- Tells two inductive switches when a lifting deck nears each end of its 50 mm stroke.
- Datum: the underside of the deck's frame when down, and the lift's vertical axis; x to the right as seen from in front of the vehicle, y to the rear.
- Fixing: two M5 threads in the frame's underside, at x 98, y 26 and y 42.
- Switches: fixed to the chassis, faces at x 80, looking toward the axis. Their bodies reach from y −21 to 21 and are 18 high. Their centres are 103.9 and 39.9 below the datum. Each is held by two M3 cap screws at y −14 and −4, whose heads stand 3 proud of its face, and senses with the end behind them, toward y 21. They sense steel up to 4 mm away.
- The lower one must see the flag from 3 mm before the bottom, the upper one from 3 mm before the top, and neither in mid-stroke.
- Speed 17 mm/s, no load; 200 a year.

An inductive switch senses steel from furthest away, so I take 3 mm galvanised sheet, cut by laser and folded once into a foot and a hanging leg. The leg's face is at x 78, which leaves 2 mm to the switches, half their range.

The switches are 64 mm apart and the stroke is 50. One tongue can serve both if it is 64 − 50 + 2 × 3 = 20 mm high. Its lower edge hangs 106.9 below the frame, 3 past the lower switch. With the deck up, its upper edge is 3 past the upper one.

A plain leg would also cover the upper switch with the deck down. So below the bend the leg stands to one side, from y 28 on, 7 mm clear of the switch bodies. Only the tongue reaches in front of them, from y 4 to 28. There it covers their sensing ends and passes 5 mm beside the nearer screw heads, which stand out further than the 2 mm gap. Two 5.5 mm holes in the foot take the screws.

CAD program (FreeCAD, mm):

```python
"""Sensor flag. z = 0 is the frame's underside, z up; x = 0 is the leg's face toward the lift's axis, 74.96 from that axis."""

import math
import FreeCAD as App
import Part
from FreeCAD import Vector

SHEET = 3.04
DECK_T = 9.53
THICK_T = 19.05
CLEAR = {3: 3.4, 4: 4.5, 5: 5.5, 6: 6.6, 8: 9}  # clearance holes, ISO 273
SKIM = 0.5

DECK_Z1 = 360
DECK_Z0 = DECK_Z1 - DECK_T
LIFT_FRAME_T = THICK_T - SKIM
FRAME_Z0 = DECK_Z0 - LIFT_FRAME_T
SENSOR_X = 90
SENSOR_T = 10
SENSOR_GAP = 2
TONGUE_Z = 225
TONGUE_H = 20
FLAG_SCREWS = [(SENSOR_X + 8, 26), (SENSOR_X + 8, 42)]


def folded(end_x, end_z, y, thickness, radius):
    """The section of a folded sheet, with this inside radius."""
    outer = radius + thickness
    s = math.sqrt(0.5)

    def p(x, z):
        return Vector(x, y, z)

    def bend(r):
        return p(outer - r * s, -outer + r * s)

    edges = [
        Part.LineSegment(p(0, end_z), p(0, -outer)),
        Part.Arc(p(0, -outer), bend(outer), p(outer, 0)),
        Part.LineSegment(p(outer, 0), p(end_x, 0)),
        Part.LineSegment(p(end_x, 0), p(end_x, -thickness)),
        Part.LineSegment(p(end_x, -thickness), p(outer, -thickness)),
        Part.Arc(p(outer, -thickness), bend(radius), p(thickness, -outer)),
        Part.LineSegment(p(thickness, -outer), p(thickness, end_z)),
        Part.LineSegment(p(thickness, end_z), p(0, end_z)),
    ]
    return Part.Face(Part.Wire([e.toShape() for e in edges]))


def block(x, y, z):
    """A box between two values on each axis."""
    return Part.makeBox(x[1] - x[0], y[1] - y[0], z[1] - z[0], Vector(x[0], y[0], z[0]))


FLAG_X = SENSOR_X - SENSOR_T - SENSOR_GAP - SHEET

low = TONGUE_Z - FRAME_Z0
part = folded(33, low, 4, SHEET, SHEET).extrude(Vector(0, 46, 0))
part = part.cut(block((0, 33), (4, 18), (-14, 0)))
part = part.cut(block((0, SHEET), (4, 28), (low + TONGUE_H, -14)))  # only the tongue passes the switches
for x, y in FLAG_SCREWS:
    part = part.cut(Part.makeCylinder(CLEAR[5] / 2, SHEET, Vector(x - FLAG_X, y, -SHEET)))

result = part.removeSplitter()
Part.show(result)
```
